- Needed: 200 a year, one for each warehouse robot.
- Job: it is the pivot bearing's housing under a flat steel cross beam that carries the two rear castors. The robot's frame hangs its weight on the pin.
- Beam: mild steel, 86 mm wide along the pin. Its underside is 25 mm above the pin's axis.
- Bearings: two flanged bushes, 28 mm outside, pressed in from the two ends. Each reaches 20 mm in, and its flange is 1.5 mm thick and 35 mm across.
- The frame's lugs stand 90 mm apart, face to face. About 1 mm of end play is wanted.
- Load: up to 12 kN on the pin, downward and away from the beam, with slow rocking of 1.5 degrees each way.

The pin pulls this piece away from the beam, so the joint to the beam matters most. A round boss would touch the flat underside along a line only. A 50 mm square bar gives a full flat face, and half its width is exactly the 25 mm from beam to pin axis. It is S235, sawn, faced and welded under the beam. Two fillets of 4 mm throat along 86 mm carry 12,000/(2 x 86 x 4) = 17 MPa.

The length follows from the lugs: 90 mm less two 1.5 mm flanges and 1 mm of play leaves 86 mm, which is also the beam's width.

A 28 mm bore runs right through, with a 0.5 mm lead-in at each end for pressing in the bushes. It leaves 11 mm of wall at the thinnest place. The bar is drilled first, and the seat is bored to size after welding, because the weld's heat would pull a finished bore out of round.

The part in build123d (millimetres):

```python
"""Beam block, about its middle. The pin runs along z, and the beam lies on the face at y = 25."""

from build123d import *

BUSH_OD = 28
BOSS_L = 86
BLOCK_W = 50
HIGH = (Align.CENTER, Align.CENTER, Align.MAX)
CUT = Mode.SUBTRACT
FLIP = Rot(180, 0, 0)
SIDES = (1, -1)  # the bore's two ends, at +z and -z


def spots(points, z=0, place=Location(), down=False):
    """Places on a face at height z; down turns them over, for what goes in from below."""
    return [place * Pos(x, y, z) * (FLIP if down else Location()) for x, y in points]


def through(points, d):
    """Holes along z, right through the piece that is being built."""
    with Locations(*points):
        Cylinder(d / 2, 1000, mode=CUT)


def bored(points, d, z, way=1):
    """Through bores with a lead-in at the face z, which looks up (way 1) or down (-1)."""
    through(points, d)
    with Locations(*spots(points, z, down=way < 0)):
        Cone(d / 2, d / 2 + 0.5, 0.5, align=HIGH, mode=CUT)


with BuildPart() as block:
    Box(BLOCK_W, BLOCK_W, BOSS_L)
    for way in SIDES:
        bored([(0, 0)], BUSH_OD, way * BOSS_L / 2, way)

result = block.part
```
